Datum: the front face of the nose bracket, on the aircraft's centreline, level with the stereo cameras.
- Holds a delivery drone's three forward cameras in line with each other. The outer two measure distance as a pair.
- Cameras: outer pair at ±50 mm; the third in the middle, 10.5 mm higher. Each has a 14 mm square seat, a round spigot 9.94 × 2 mm with its lead behind, and a peg 1.46 × 1.5 mm, set 4.8 mm to the left and 4.8 below. From seat to lens front is 20 mm. Each is bonded to its seat.
- Windows: 29.4 mm ahead of the datum for the pair, 39.4 mm for the middle one. Lenses should sit 4 to 5 mm behind them.
- Bracket: two M3 nuts at ±28 mm.
- Propeller vibration; 200 a year.

The stereo pair is only as good as the angle between its seats. I therefore mill the bar from solid 6061 and cut all three seats, with their bores and peg holes, in one set-up. A bent bracket would leave that angle to the press.

The windows fix the depths. The outer seats are 5 mm ahead of the bracket, which is also the bar's thickness. The middle seat stands on a 15 mm boss. All three lenses then end 4.4 mm behind their glass.

Each camera centres in a 10 mm bore, which also lets its lead out at the back, and a 1.5 mm hole for the peg stops it from turning. The bar is 114 mm long and 14 high, as wide as a camera's seat; the boss is 16 wide and rises 10.5 mm above the rest. Two 3.4 mm holes between boss and outer seats take the screws. It is anodised black.

The part in FreeCAD (millimetres):

```python
"""Camera bar. Its origin is the datum; X points to the aircraft's left, Y up and Z forward."""

import math
import FreeCAD as App
import Part
from FreeCAD import Vector

M3_CLEAR = 3.4
STEREO_Y, STEREO_Z, NOSE_CAMERA_Z = 50, 103, 113.5
BAR_T = 5
BAR_H = 14
BAR_BOSS = 15
BAR_BOLT_Y = 28
CAMERA_PILOT = 10
PEG_D = 1.5
PEG_AT = 4.8


def both(v):
    return (-v, v)


def outline(corners, z=0):
    """A face through square corners (x, y, radius) at the level z."""
    points = [Vector(x, y, z) for x, y, r in corners]
    arcs, ends = [], []
    for i, p in enumerate(points):
        r = corners[i][2]
        u = (points[i - 1] - p).normalize()
        v = (points[(i + 1) % len(points)] - p).normalize()
        start, end = p + u * r, p + v * r
        middle = p + (u + v) * (r * (1 - math.sqrt(0.5)))
        arcs.append(Part.Arc(start, middle, end).toShape() if r else None)
        ends.append((start, end))
    edges = []
    for i, arc in enumerate(arcs):
        edges.append(Part.LineSegment(ends[i - 1][1], ends[i][0]).toShape())
        if arc:
            edges.append(arc)
    return Part.Face(Part.Wire(edges))


def disc(d, z0, z1, at):
    """Upright cylinders."""
    return [Part.makeCylinder(d / 2, z1 - z0, Vector(x, y, z0)) for x, y in at]


BAR_END, BAR_NECK = STEREO_Y + 7, 8
BAR_EYES = [(-STEREO_Y, 0), (STEREO_Y, 0), (0, NOSE_CAMERA_Z - STEREO_Z)]
BAR_PEGS = [(x + PEG_AT, y - PEG_AT) for x, y in BAR_EYES]


def mirrored(half):
    return half + [(-x, y, r) for x, y, r in reversed(half)]


h, top = BAR_H / 2, BAR_EYES[2][1] + BAR_H / 2
bar = mirrored([(BAR_END, -h, 2), (BAR_END, h, 5), (BAR_NECK, h, 4.5), (BAR_NECK, top, 2)])
boss = mirrored([(BAR_NECK, -h, 0), (BAR_NECK, top, 2)])

part = outline(bar).extrude(Vector(0, 0, BAR_T))
part = part.fuse(outline(boss, BAR_T).extrude(Vector(0, 0, BAR_BOSS - BAR_T))).removeSplitter()

holes = disc(CAMERA_PILOT, 0, BAR_BOSS, BAR_EYES)
holes += disc(PEG_D, 0, BAR_T, BAR_PEGS[:2])
holes += disc(PEG_D, BAR_BOSS - 3, BAR_BOSS, BAR_PEGS[2:])
holes += disc(M3_CLEAR, 0, BAR_T, [(y, 0) for y in both(BAR_BOLT_Y)])

result = part.cut(holes).removeSplitter()
Part.show(result)
```
